On a seed drone whose arms fold sideways by hand, this upright pin is the axis of one arm, and in flight it carries a 30 N m couple that tries to tilt the arm between its jaws. Measured down from the hinge bracket's top face, it passes an 8 mm reamed jaw from 0 to 6 mm, two plastic bushes of 8 mm bore at 6.1 to 16.1 and 33.9 to 43.9 mm, a second jaw from 44 to 50 mm, and a 9 mm hole in a plate that ends at 51.9 mm, with open space below. A 1.9 mm plate on top of the bracket has a 13.2 mm hole round the pin, and nothing may stand above it; the pin lives in rain and grit, must come out for service, and is needed 160 times a year.

The couple puts 30 / 0.044 = 680 N on each jaw. The middle of the nearest bush is 8.1 mm further in, so the pin bends under 5.5 N m. At 7.96 mm diameter that is about 110 MPa, which hardened 420 stainless bears easily. Its hard surface also resists grit in the bushes. The bar is bought quenched and tempered, so nothing warps after turning.

The 0.04 mm under the 8 mm holes lets the pin slide in by hand. An 11 mm head, 1.8 mm high, rests on the jaw and stays below the top plate's surface. At the other end a 6 mm groove, 0.8 mm wide, takes an E-clip. It starts 52.4 mm down, just clear of the lower plate, so the clip can be pulled from outside and the notch lies beyond the loaded length. A 0.6 mm chamfer leads the pin through the bushes. Head, shank and groove are turned in one chucking.

The part in FreeCAD (millimetres):

```python
"""Hinge pin."""

import FreeCAD as App
import Part
from FreeCAD import Vector

GAP = 50
PLATE_T = 1.9
PIN_D = 8
PIN_HEAD_D, PIN_HEAD_H = 11, 1.8


def half_section(points):
    points = [Vector(r, 0, z) for r, z in points]
    return Part.Face(Part.makePolygon(points + points[:1]))


PIN_FIT = PIN_D - 0.04
CLIP_GROOVE_D = 6
CLIP_GROOVE_W = 0.8
PIN_GROOVE = -GAP - PLATE_T - 0.5
PIN_END = PIN_GROOVE - 3.3
HINGE_PIN_PROFILE = [(PIN_FIT / 2 - 0.6, PIN_END), (PIN_FIT / 2, PIN_END + 0.6), (PIN_FIT / 2, 0), (PIN_HEAD_D / 2, 0), (PIN_HEAD_D / 2, PIN_HEAD_H)]


def solid_section(profile):
    return half_section([(0, profile[0][1]), *profile, (0, profile[-1][1])])


pin = solid_section(HINGE_PIN_PROFILE).revolve(Vector(0, 0, 0), Vector(0, 0, 1), 360)

# for an E-clip to DIN 6799
groove_base = Vector(0, 0, PIN_GROOVE - CLIP_GROOVE_W)
groove = Part.makeCylinder(PIN_D, CLIP_GROOVE_W, groove_base)
groove = groove.cut(Part.makeCylinder(CLIP_GROOVE_D / 2, CLIP_GROOVE_W, groove_base))
pin = pin.cut(groove).removeSplitter()

result = pin
Part.show(result)
```
